- Right wall of a tracked mower's frame; 600 a year, outdoors.
- Datum: ground under the machine's middle; y rearward, z up. Inner face 342 mm from the middle.
- Track gearmotor, from outside: y 245, z 320; pilot 120, four M10 at 112 × 112; 190 N m peak.
- Lift pivots, 20 mm: y −238 and 122, z 265.
- Cross tube inside: y 415–455, z 136–196.
- Cage feet, M8: y 63, 87, 273, 297, z 498; screw tips may reach the plate.
- Cross bar's bolt, M10, needs a 28 mm hole for its socket at y −350, z 383.
- Panel screws, M6 (y, z): −330, 346; −190, 346; 255, 456; 420, 520. Box mount, M6: 456, 425.
- M4: 358, 263; 358, 467; 478, 513; 532, 513; 170, 466; 345, 532; 10, 532; −225, 476.
- The engine needs air through the side above z 370; the front corner must be closed.
- Room: y −484 to 545, at least 100 above ground.

One plate has to place the drive, both pivots and the cage, so I cut all their holes in one laser program from 4 mm S235. Nothing then depends on machining after welding.

The drive's 190 N m reaches four bolts 79 mm from its axis: 600 N each, or 15 MPa on the hole walls. The pilot hole is 120.4 mm, so the gearmotor is centred and still slides in.

The front edge is folded inward as a cheek, which closes the corner and stiffens the free end. Two windows above z 375 let air in. The cross bar's socket hole breaks through the slanting front edge and becomes a notch.

Four millimetres is a full thread for M4, so those holes are tapped. It is short for M6, so the panel screws get 8.7 mm holes for clinch nuts. The cage screws have 9 mm clearance holes for their tips. The lower edge lies at z 120 and rises behind the cross tube.

The model, in build123d:

```python
"""Side plate right."""

import math
from functools import cache
from build123d import *

UP, DOWN, LEFT, RIGHT, FORE, AFT = (Vector(v) for v in ((0, 0, 1), (0, 0, -1), (1, 0, 0), (-1, 0, 0), (0, -1, 0), (0, 1, 0)))
CLEAR = {3: 3.4, 4: 4.5, 5: 5.5, 6: 6.6, 8: 9, 10: 11, 12: 13}  # clearance holes by thread
CLINCH = {4: (5.4, 7.9, 2), 5: (6.4, 8.7, 2), 6: (8.7, 11, 4)}  # self-clinching nuts: hole, body, height
STRAP_T = 6
STRAP_Y = (75, 285)
STRAP_BOLT_Z = 498
PAD_T = 8
STRAP_SHIM_T = 2
SKIN, PANEL = 350, 2  # half the body's width; sheet thickness
SEAM_Z, TAIL_Y, BREAK_Y = 358, 545, 402  # the seam along the side; the rear end; where the rear cowl begins
WALL_X, WALL_T = 342, 4  # inner face and thickness of the side plates
CHEEK = [Vector(WALL_X + WALL_T, -381, SEAM_Z - 3), Vector(WALL_X + WALL_T, -462, 223), Vector(240, -454, SEAM_Z - 3)]
SHELF_Z = 430
CROSS_TUBE_AT = (435, 166)
SPROCKET_Y = 245
SPROCKET_Z = 320
DRIVE_PILOT = 120
DRIVE_BOLTS = 112
DRIVE_FLANGE_T = 11
CUT_HEIGHT = 110
CUT_RANGE = (30, 120)
PIVOT_Y, PIVOT_Z, PIVOT_D = (-238, 122), 265, 20
LEVER_X = 310
DECK_ARM = 140
CROSS_BAR_AT = (-138, 86)
LIFT_ANGLE = math.asin((CUT_HEIGHT - sum(CUT_RANGE) / 2) / DECK_ARM)
BOX_HALF = 312
UPPER_ROW, LOWER_ROW = 486, 446  # of the box's glands and sockets
ENTRIES = {"motor": (256, 385), "battery": (220, LOWER_ROW), "engine": (256, LOWER_ROW), "resistor": (292, LOWER_ROW), "lamp": (256, UPPER_ROW), "lift": (292, UPPER_ROW)}  # x, z on each side
RESISTOR, RESISTOR_AT, RESISTOR_EAR_T = (190, 60, 25), (358, 365), 2.5  # its size; y, z on each side plate
CABLE_CLIP, LEAD_CLIP = (10.2, 2.3, 1.6, 13, 5.3), (5, 1.2, 2.4, 10.5, 4.4)  # bundle, band, both legs, to the screw, hole


def at(point, way=UP, across=None):
    """A place whose z axis points along way."""
    return Plane(origin=point, z_dir=way, x_dir=across).location


def flip(v):
    return Vector(-Vector(v).X, Vector(v).Y, Vector(v).Z)


def both(places):
    """Places on the left side, then their images on the right."""
    return [*places, *(at(flip(p.position), flip(p.z_axis.direction), flip(p.x_axis.direction)) for p in places)]


def through(a, b, c, out):
    normal = (b - a).cross(c - a)
    return Plane(origin=a, x_dir=b - a, z_dir=normal if normal.dot(out) > 0 else -normal)


def on(plane, x=None, y=None, z=None):
    """The point of a plane that has the two given coordinates."""
    way = LEFT if x is None else AFT if y is None else UP
    start = Vector(x or 0, y or 0, z or 0)
    return start + way * ((plane.origin - start).dot(plane.z_dir) / way.dot(plane.z_dir))


def inset(corners, by):
    """The corners of a flat outline, each side moved inward by its entry of by."""
    corners = [Vector(c) for c in corners]
    normal, out = outline_normal(corners), []
    for k, here in enumerate(corners):
        before, after = (normal.cross(v).normalized() for v in (here - corners[k - 1], corners[(k + 1) % len(corners)] - here))
        cos = before.dot(after)
        out.append(here + (before * (by[k - 1] - cos * by[k]) + after * (by[k] - cos * by[k - 1])) / (1 - cos * cos))
    return out


def outline_normal(corners):
    return sum((a.cross(b) for a, b in zip(corners, corners[1:] + corners[:1])), Vector()).normalized()


def outline(corners):
    """A flat face from corners (x, y, z) or (x, y, z, radius)."""
    face = Face(Wire.make_polygon([tuple(c)[:3] for c in corners]))
    for c in corners:
        if len(tuple(c)) > 3 and c[3]:
            face = face.fillet_2d(c[3], [face.vertices().sort_by_distance(c[:3])[0]])
    return face


def folded(t, r, out, *panels, pierced=None):
    """Sheet of thickness t, folded at inner radius r. Each panel is the outline of an outer face, drawn to the sharp corner,
    and hangs on the first earlier panel with which it shares a line. out: the first one's outer side. pierced: {panel: wires of holes}."""
    panels = [[(Vector(*tuple(c)[:3]), (*tuple(c), 0)[3]) for c in panel] for panel in panels]
    corners = lambda k: [c for c, _ in panels[k]]
    sides = lambda k: list(enumerate(zip(corners(k), corners(k)[1:] + corners(k)[:1])))

    def shared(k):
        return next((j, m, n, (b - a).dot(d - c) > 0) for j in range(k) for m, (a, b) in sides(j) for n, (c, d) in sides(k)
                    if all((p - a).cross((b - a).normalized()).length < 1e-4 for p in (c, d)))

    if outline_normal(corners(0)).dot(out) < 0:
        panels[0].reverse()
    setback, bends = [[0] * len(p) for p in panels], []
    for k in range(1, len(panels)):
        if shared(k)[3]:
            panels[k].reverse()
        j, m, n, _ = shared(k)
        (a, b), first, second = sides(j)[m][1], outline_normal(corners(j)), outline_normal(corners(k))
        convex = first.cross(second).dot(b - a) > 0
        radius, angle = r + t * convex, first.get_angle(second)
        setback[j][m] = setback[k][n] = radius * math.tan(math.radians(angle / 2))
        bends.append((j, m, k, n, first, second, -radius if convex else radius, angle))
    flats, solids = [inset(corners(k), setback[k]) for k in range(len(panels))], []
    for k, flat in enumerate(flats):
        face = outline([(*c, radius) for c, (_, radius) in zip(flat, panels[k])])
        solids.append(Solid.extrude(Face(face.outer_wire(), (pierced or {}).get(k, [])), outline_normal(flat) * -t))
    for j, m, k, n, first, second, radius, angle in bends:
        a, b = flats[j][m], flats[j][(m + 1) % len(flats[j])]
        way = (b - a).normalized()
        ends = sorted((p - a).dot(way) for p in (a, b, flats[k][n], flats[k][(n + 1) % len(flats[k])]))
        p, q = a + way * ends[1], a + way * ends[2]
        solids.append(Solid.revolve(outline([p, q, q - first * t, p - first * t]), angle, Axis(a + first * radius, first.cross(second))))
    return solids[0].fuse(*solids[1:])


def drill(places, d, deep=12):
    with Locations(*places):
        Hole(d / 2, deep)


CHEEK_FACET = through(*CHEEK, FORE)


def side_of(x, spots, way=LEFT):
    return [at((x, y, z), way, AFT) for y, z in spots]


def lever_point(pivot, y, z, x=LEVER_X):
    return Vector(x, PIVOT_Y[pivot], PIVOT_Z) + Vector(0, y, z).rotate(Axis.X, -math.degrees(LIFT_ANGLE))


SKIRT_SCREWS = side_of(SKIN, [(-330, 346), (-190, 346)])
SIDE_PANEL_SCREWS = side_of(SKIN - PANEL, [(255, 456)])
STRAP_BOLTS = side_of(WALL_X - PAD_T - STRAP_SHIM_T - STRAP_T, [(y + step, STRAP_BOLT_Z) for y in STRAP_Y for step in (-12, 12)], RIGHT)
COWL_SCREWS = side_of(SKIN - PANEL, [(420, 520)])
REFLECTOR = at((SKIN - PANEL, 505, 513), LEFT, AFT)
REFLECTOR_SCREWS = [REFLECTOR * Pos(x, 0, 4) for x in (-27, 27)]
DRIVE = at((WALL_X, SPROCKET_Y, SPROCKET_Z), LEFT, UP)
DRIVE_SCREWS = [DRIVE * p * Pos(0, 0, WALL_T + DRIVE_FLANGE_T) for p in GridLocations(DRIVE_BOLTS, DRIVE_BOLTS, 2, 2)]
BOX_SPACERS = both(side_of(BOX_HALF, [(456, 425)]))
CABLE_CLIPS = both([Pos(ENTRIES["engine"][0], 260, SHELF_Z)])
RESISTORS = both([at((WALL_X, *RESISTOR_AT), RIGHT, UP)])
RESISTOR_EARS = [Pos(s * (RESISTOR[0] / 2 + 7), 0, RESISTOR_EAR_T) for s in (1, -1)]
RESISTOR_SCREWS = [p * ear for p in RESISTORS for ear in RESISTOR_EARS]
LIFT_LEAD_Z, LEAD_Z, LEAD_KNEE_Y, LEAD_FALL = 455, 521, -30, 16  # the lamp's lead follows the side plate's upper edge
LEAD_DOWN = FORE.rotate(Axis.X, LEAD_FALL)
LEAD_CLIPS = [*(at((WALL_X, y, z), RIGHT, UP) for y, z in ((170, LIFT_LEAD_Z), (345, LEAD_Z), (10, LEAD_Z))),
              at(Vector(WALL_X, LEAD_KNEE_Y, LEAD_Z) + LEAD_DOWN * 200, RIGHT, UP.rotate(Axis.X, LEAD_FALL))]
CABLE_CLIP_SCREWS, LEAD_CLIP_SCREWS = ([p * Pos(clip[3], 0, clip[2]) for p in places] for clip, places in ((CABLE_CLIP, CABLE_CLIPS), (LEAD_CLIP, LEAD_CLIPS)))


@cache
def make_side_plate_left():
    x = WALL_X + WALL_T
    edge = [(-368, SEAM_Z - 3, 0), (-325, 458, 10), (-35, 541, 10), (BREAK_Y, 541, 4), (BREAK_Y, 534, 0), (TAIL_Y - 3, 534, 6), (TAIL_Y - 3, 235, 20), (CROSS_TUBE_AT[0] + 32, 120, 20), (-300, 120, 20)]
    windows = [[(-290, 375), (46, 375), (46, 512), (-30, 512), (-290, 438)], [(125, 478), (235, 478), (235, 516), (125, 516)]]
    with BuildPart() as plate:
        add(folded(WALL_T, 4, LEFT, [CHEEK[1], CHEEK[0], *((x, y, z, r) for y, z, r in edge)],
                   [CHEEK[0], CHEEK[1], on(CHEEK_FACET, x=330, z=230), CHEEK[2]],
                   pierced={0: [outline([(x, y, z, 12) for y, z in w]).outer_wire() for w in windows]}))
        drill([DRIVE], DRIVE_PILOT + 0.4)
        drill(DRIVE_SCREWS, CLEAR[10], 20)
        drill([at(lever_point(0, *CROSS_BAR_AT, x), LEFT)], 28)  # for a socket on the cross bar's bolt
        drill(side_of(x, [(y, PIVOT_Z) for y in PIVOT_Y]), PIVOT_D + 0.2)
        drill(STRAP_BOLTS, CLEAR[8], 20)
        drill(BOX_SPACERS[:1], CLEAR[6], 40)
        drill(SKIRT_SCREWS + SIDE_PANEL_SCREWS + COWL_SCREWS, CLINCH[6][0])
        drill(REFLECTOR_SCREWS + LEAD_CLIP_SCREWS + RESISTOR_SCREWS[:2], 4)
    return plate.part


result = mirror(make_side_plate_left(), Plane.YZ)
```
